One of two uprights on a robot's turret. It holds the shoulder reducer and anchors a levelling rod. Origin: shoulder axis at the outer face; "in" is toward the arm.

- Reducer on the outer face: flange Ø107, body Ø86, eight M5 on Ø96. The arm turns 34 mm in.
- Turret plate 73 mm below the axis: M6 screws at ±36 (12 in) and ±47 (7 in), Ø4 dowels at ±40 (25 in).
- Rod pin: Ø8 shank, M6 thread, 71 behind and 64 above the axis, seated 12 in; pull about 170 N.
- Stop finger on the outer face: two M6 at ±31, 53.7 below.
- Jig for zeroing the encoders, on the inner face: one M5, 30 behind and 61 above.
- The arm is 96 wide and works from 2° to 122° above level. Ø14 buffers on M8 screws must stop it just beyond.
- A Ø6.5 cable and its tie cross the plate within ±25.
- Peak torque 70 N m. 200 a year.

Reducer, rod pin and feet must stand true to each other, because the pin's place sets how level the tool stays. One aluminium piece, with these cut in a single set-up, does that better than a bolted bracket.

It is 31 mm thick, which leaves 3 mm to the arm. Round the Ø86 bore stand 10.5 mm of metal for the M5 threads. The rod's anchor grows out of the rear, stepped back 12 mm to the pin's seat. A bored Ø8 mouth, 3 mm deep, takes the pin's shear ahead of the thread.

The buffers' threads follow from the arm's half width plus the buffer's radius, 48 + 7 = 55 mm. At 46 ahead and 54 below, the front one stops the arm at about 1°. At 74 behind and 12 above, the rear one stops it at 123.5°.

A window 56 wide and 16 high lets the cable out and leaves two separate soles.

The part in build123d (millimetres):

```python
"""Far upright."""

import math
from typing import NamedTuple
from build123d import *

UP, DOWN = (0, 0, 1), (0, 0, -1)


def polar(r, angle, about=(0, 0)):
    return about[0] + r * math.cos(math.radians(angle)), about[1] + r * math.sin(math.radians(angle))


def spaced(count, first=0):
    return [first + 360 * k / count for k in range(count)]


def ring(pcd, angles, z, about=(0, 0)):
    return [(*polar(pcd / 2, a, about), z) for a in angles]


PITCH = {2.5: 0.45, 3: 0.5, 4: 0.7, 5: 0.8, 6: 1, 8: 1.25, 25: 1.5}  # M25 is a fine thread
TAP_DRILL = {2.5: 2.05, 3: 2.5, 4: 3.3, 5: 4.2, 6: 5, 8: 6.8}
CLEARANCE = {2.5: 2.9, 3: 3.4, 4: 4.5, 5: 5.5, 6: 6.6, 8: 9}
COUNTERBORE = {2.5: 5, 3: 6, 4: 8, 6: 11, 8: 16}
DRILL_POINT = 140
RUN_OUT = 2.5  # pitches that the drill goes past a blind thread
REAMING, REAM_RUN_OUT = 0.2, 1.5
GUIDE_D, GUIDE_DEPTH, GUIDE_LEAD = 8, 3, 0.2  # the bored seat ahead of a rod pin's thread; the pin stays off its floor


class Holes(NamedTuple):
    """A pattern of like holes: their mouths, the way into the metal, and the depth of the full diameter."""
    kind: str
    size: float
    depth: float
    at: list
    way: tuple = DOWN
    through: bool = True
    sink: float = 0
    guide: float = 0
    lip: float = 0  # chamfer on a counterbore's edge

    @property
    def d(self):
        return CLEARANCE[self.size] if self.kind == "clear" else self.size

    @property
    def drill(self):
        if self.kind == "tap":
            return TAP_DRILL[self.size]
        return round(self.size - REAMING, 1) if self.kind == "ream" else self.d

    @property
    def drilled(self):
        return self.depth + (0 if self.through else RUN_OUT * PITCH[self.size] if self.kind == "tap" else REAM_RUN_OUT)

    @property
    def point(self):
        return self.drill / 2 / math.tan(math.radians(DRILL_POINT / 2))

    def seats(self, lift=0):
        """Where the screws' heads bear."""
        way = Vector(self.way)
        return [Plane(Vector(p) + way * (self.sink - lift), z_dir=-way).location for p in self.at]

    def threads(self):
        along = lambda p, depth: list(Vector(p) + Vector(self.way) * depth)
        return [{"male": False, "d": self.size, "pitch": PITCH[self.size], "from": along(p, self.guide), "to": along(p, self.depth)}
                for p in self.at if self.kind == "tap"]


def tapped(size, depth, at, way=DOWN):
    return Holes("tap", size, depth, at, way, through=False)


def tapped_through(size, depth, at, way=DOWN):
    return Holes("tap", size, depth, at, way)


def guided(size, depth, at, way=DOWN, through=True):
    """Threads behind a bored seat, which locates a pin and takes its shear."""
    return Holes("tap", size, depth, at, way, through, guide=GUIDE_DEPTH)


def clearance(size, depth, at, way=DOWN, sink=0, lip=0):
    return Holes("clear", size, depth, at, way, sink=sink, lip=lip)


def reamed(d, depth, at, way=DOWN, through=False):
    return Holes("ream", d, depth, at, way, through)


def plain(d, depth, at, way=DOWN, through=True):
    return Holes("plain", d, depth, at, way, through)


SHOULDER_Z = 175
REAR_PIN = (-71, 64)
LEAD = 0.5
BREAK_SHORT = 3  # a chamfer ends this far short of a wall
DOWEL_PLAY = 0.03
CLOCK_PLAY = 0.1  # round a dowel that only clocks a piece on its pilot


class Bearing(NamedTuple):
    bore: float
    outside: float
    width: float
    flange: float = 0
    lip: float = 0
    grip: float = 0  # off the middle of its seat's tolerance

    @property
    def seat(self):
        return round(self.outside - self.grip, 3)


class Motor(NamedTuple):
    """A hybrid stepper: lengths from the mounting face back, and the sizes of its standard face."""
    frame: float
    front: float
    stack: float
    rear: float
    brake: float
    cover: float
    pitch: float
    pilot: float
    shaft: float
    shaft_length: float
    rotor: float
    bearing: Bearing
    seal: float = 0  # room for a shaft seal, ahead of the front bearing

    @property
    def back(self):
        return self.front + self.stack + self.rear + self.brake

    @property
    def bearings_at(self):
        return self.seal, 2 * self.front + self.stack - self.bearing.width


SHOULDER_MOTOR = Motor(frame=60, front=11, stack=27.5, rear=19, brake=46, cover=14.5, pitch=50,
                       pilot=36, shaft=10, shaft_length=24, rotor=34, bearing=Bearing(10, 26, 8), seal=2)


class WaveGear(NamedTuple):
    """A strain wave unit with its own cross-roller bearing; z = 0 is the face that it is seated on."""
    flange: float
    flange_t: float
    body: float
    reach: float  # from the seat to the output face
    output: float
    output_t: float
    centre: float
    pitch_d: float
    teeth_w: float
    teeth_z: float
    spigot: float
    spigot_h: float
    hub: float
    hub_top: float
    motor: Motor
    adapter_t: float
    out_screw: float
    out_pcd: float
    out_count: int
    dowel: tuple  # its diameter and length; it is pressed into the link, and slips into the output
    dowel_pcd: float
    pcd: float = 0
    mount_at: tuple = ()
    keep_at: tuple = ()
    set_screw: float = 0  # without one, the wave generator is keyed, and screwed against the shaft's end

    @property
    def motor_z(self):
        return self.flange_t + self.adapter_t

    @property
    def set_screw_z(self):
        return self.hub_top - 0.6 * self.set_screw

    @property
    def shaft_end(self):
        return self.motor_z - self.motor.shaft_length

    @property
    def out_holes(self):
        return Holes("tap", self.out_screw, 1.5 * self.out_screw + 1.5, ring(self.out_pcd, spaced(self.out_count), -self.reach), UP)

    @property
    def dowel_at(self):
        return 180 / self.out_count

    @property
    def dowel_hole(self):
        return plain(self.dowel[0] + CLOCK_PLAY, self.dowel[1] / 2 + LEAD, ring(self.dowel_pcd, [self.dowel_at], -self.reach), UP)


FAR_GEAR = WaveGear(  # size 25
    flange=107, flange_t=10, adapter_t=17, motor=SHOULDER_MOTOR, centre=20, out_screw=8, out_pcd=42, out_count=8,
    body=86, reach=36, output=66, output_t=18, pcd=96, mount_at=spaced(8), keep_at=(67.5, 247.5),
    pitch_d=63.5, teeth_w=9, teeth_z=3, spigot=84, spigot_h=2.5, hub=21, hub_top=21, dowel=(5, 10), dowel_pcd=56)
PIN_THREAD = 6
TABLE_TOP = 90
FAR_SEAT = 67
FAR_T = 31
PLATE_T = 12
UPRIGHT_FOOT = TABLE_TOP + PLATE_T - SHOULDER_Z
FAR_WINDOW = (56, 16)
WINDOW_R = 8
LEVEL_X = 55  # the faces that the levelling rods' pins seat on
ANCHOR_R, ANCHOR_STEP = 10, FAR_SEAT - LEVEL_X
ANCHOR_CHIN, ANCHOR_THROAT = 8, -20
FAR_STOP = (46, -54)  # meets the upper arm 1 degree above level
REAR_STOP = (-74, 12)  # meets it at 123.5 degrees
UPRIGHT_SCREWS = {which: [(x, s * u) for s in (-1, 1) for x, u in spots]  # (x, y) on the turret plate
                  for which, spots in (("near", [(-59, 30), (-53, 41)]), ("far", [(55, 36), (60, 47)]))}
UPRIGHT_DOWELS = {"near": [(-47, s * 30) for s in (-1, 1)], "far": [(42, s * 40) for s in (-1, 1)]}
DOWEL_DEPTH = 6
FINGER_T = 10
FINGER_PCD = 124
FINGER_SCREWS_AT = (240, 300)
FAR_JIG = (-30, 61)


def foot_holes(which, x0):
    """The holes in an upright's soles; x0 is where its z = 0 lies on the turret plate."""
    place = lambda spots: [(-y, UPRIGHT_FOOT, x0 - x) for x, y in spots]
    return [tapped(6, 12, place(UPRIGHT_SCREWS[which]), (0, 1, 0)),
            reamed(4 + DOWEL_PLAY, DOWEL_DEPTH + 1, place(UPRIGHT_DOWELS[which]), (0, 1, 0))]


FINGER_HOLES = clearance(6, FINGER_T, ring(FINGER_PCD, FINGER_SCREWS_AT, 0), UP)
FAR_SEAT_HOLES = [tapped(5, 10, ring(FAR_GEAR.pcd, FAR_GEAR.mount_at, 0), UP),
                  guided(PIN_THREAD, FAR_T - ANCHOR_STEP, [(*REAR_PIN, ANCHOR_STEP)], UP),
                  tapped(6, 12, FINGER_HOLES.at, UP)]
FAR_INNER_HOLES = [tapped(8, 15, [(*FAR_STOP, FAR_T)]), tapped_through(8, FAR_T - ANCHOR_STEP, [(*REAR_STOP, FAR_T)]),
                   tapped(5, 10, [(*FAR_JIG, FAR_T)])]
FAR_FOOT_HOLES = foot_holes("far", FAR_SEAT)


def cut_holes(*patterns):
    """Drills, counterbores, taps or reams each pattern in the part that is being built."""
    for h in patterns:
        half = [(0, 0), (h.d / 2, 0), (h.d / 2, -h.depth), (0, -h.depth)]
        if h.sink:
            r = COUNTERBORE[h.size] / 2
            half[1:2] = dict.fromkeys([(r + h.lip, 0), (r, -h.lip), (r, -h.sink), (h.d / 2, -h.sink)])
        if h.guide:
            half[1:2] = dict.fromkeys([(GUIDE_D / 2 + GUIDE_LEAD, 0), (GUIDE_D / 2, -GUIDE_LEAD), (GUIDE_D / 2, -h.guide), (h.d / 2, -h.guide)])
        if not h.through:
            half[-1:] = [(h.drill / 2, -h.depth), (h.drill / 2, -h.drilled), (0, -h.drilled - h.point)]
        tool = Solid.revolve(Face(Wire.make_polygon([(r, 0, z) for r, z in half])), 360, Axis.Z)
        with Locations(*h.seats(h.sink)):
            add(tool, mode=Mode.SUBTRACT)


def cut_bore(d, at, depth, way=DOWN, lead=LEAD, far_lead=0):
    """A bore or recess with a lead-in at its mouth, and another where it comes out."""
    half = [(0, 0), (d / 2 + lead, 0), (d / 2, -lead), (d / 2, far_lead - depth), (d / 2 + far_lead, -depth), (0, -depth)]
    tool = Solid.revolve(Face(Wire.make_polygon([(r, 0, z) for r, z in dict.fromkeys(half)])), 360, Axis.Z)
    with Locations(Plane(at, z_dir=-Vector(way)).location):
        add(tool, mode=Mode.SUBTRACT)


def belt(*corners):
    """The outline that is drawn taut round circles (x, y, r), anticlockwise; r < 0 is a hollow corner."""
    runs = []
    for (xa, ya, ra), (xb, yb, rb) in zip(corners, corners[1:] + corners[:1]):
        out = math.degrees(math.atan2(yb - ya, xb - xa) - math.acos((ra - rb) / math.hypot(xb - xa, yb - ya)))
        runs.append((polar(ra, out, (xa, ya)), polar(rb, out, (xb, yb))))
    with BuildSketch() as outline:
        with BuildLine():
            for (a, b), (c, _) in zip(runs, runs[1:] + runs[:1]):
                Line(a, b)
                if math.dist(b, c) > 1e-6:
                    TangentArc(b, c, tangent=Vector(b) - Vector(a))
        make_face()
    return outline.sketch


def rounded(*corners):
    """A polygon through (x, y, r), each corner rounded to its r."""
    with BuildSketch() as outline:
        Polygon(*[c[:2] for c in corners], align=None)
        for x, y, r in corners:
            if r:
                fillet(outline.vertices().sort_by_distance((x, y, 0))[0], r)
    return outline.sketch


def rim(part, z):
    """The outer edges of the largest face at height z."""
    return max((f for f in part.faces().filter_by(Plane.XY) if abs(f.center().Z - z) < 1e-6), key=lambda f: f.area).outer_wire().edges()


def grown(outline, by):
    with BuildSketch() as larger:
        add(outline)
        offset(amount=by)
    return larger.sketch


def step_foot(outline, step):
    """What a step takes of an outline, with the strip along its wall that the chamfer mill keeps off."""
    with BuildSketch() as foot:
        add(grown(step, BREAK_SHORT))
        add(outline, mode=Mode.INTERSECT)
    return foot.sketch


def window(size):
    w, top = size[0] / 2, UPRIGHT_FOOT + size[1]
    return rounded((-w, UPRIGHT_FOOT - 1, 0), (w, UPRIGHT_FOOT - 1, 0), (w, top, WINDOW_R), (-w, top, WINDOW_R))


def far_seat_outline():
    r = FAR_GEAR.flange / 2
    with BuildSketch() as outline:
        add(belt((-r, UPRIGHT_FOOT, 0), (r, UPRIGHT_FOOT, 0), (0, 0, r)))
        add(window(FAR_WINDOW), mode=Mode.SUBTRACT)
    return outline.sketch


def far_upright_outline():
    """The seat, and the anchor of the rear levelling rod that grows out of it."""
    r, back, top = FAR_GEAR.flange / 2, REAR_PIN[0] - ANCHOR_R, REAR_PIN[1] + ANCHOR_R
    with BuildSketch() as outline:
        add(belt((-r, UPRIGHT_FOOT, 0), (r, UPRIGHT_FOOT, 0), (0, 0, r), (-ANCHOR_R, top - 2 * ANCHOR_R, 2 * ANCHOR_R), (back + 4, top - 4, 4),
                 (back + ANCHOR_R, ANCHOR_CHIN, ANCHOR_R), (-r - ANCHOR_R, ANCHOR_THROAT, -ANCHOR_R)))
        add(window(FAR_WINDOW), mode=Mode.SUBTRACT)
    return outline.sketch


with BuildPart() as p:
    extrude(Plane.XY.offset(ANCHOR_STEP) * far_upright_outline(), FAR_T - ANCHOR_STEP)
    chamfer(rim(p, ANCHOR_STEP), LEAD)
    extrude(Plane.XY.offset(ANCHOR_STEP) * step_foot(far_upright_outline(), far_seat_outline()), LEAD, UP)
    extrude(far_seat_outline(), ANCHOR_STEP)
    chamfer(rim(p, 0) + rim(p, FAR_T), LEAD)
    cut_bore(FAR_GEAR.body, (0, 0, 0), FAR_T, UP, far_lead=LEAD)
    cut_holes(*FAR_SEAT_HOLES, *FAR_INNER_HOLES, *FAR_FOOT_HOLES)

result = p.part
```
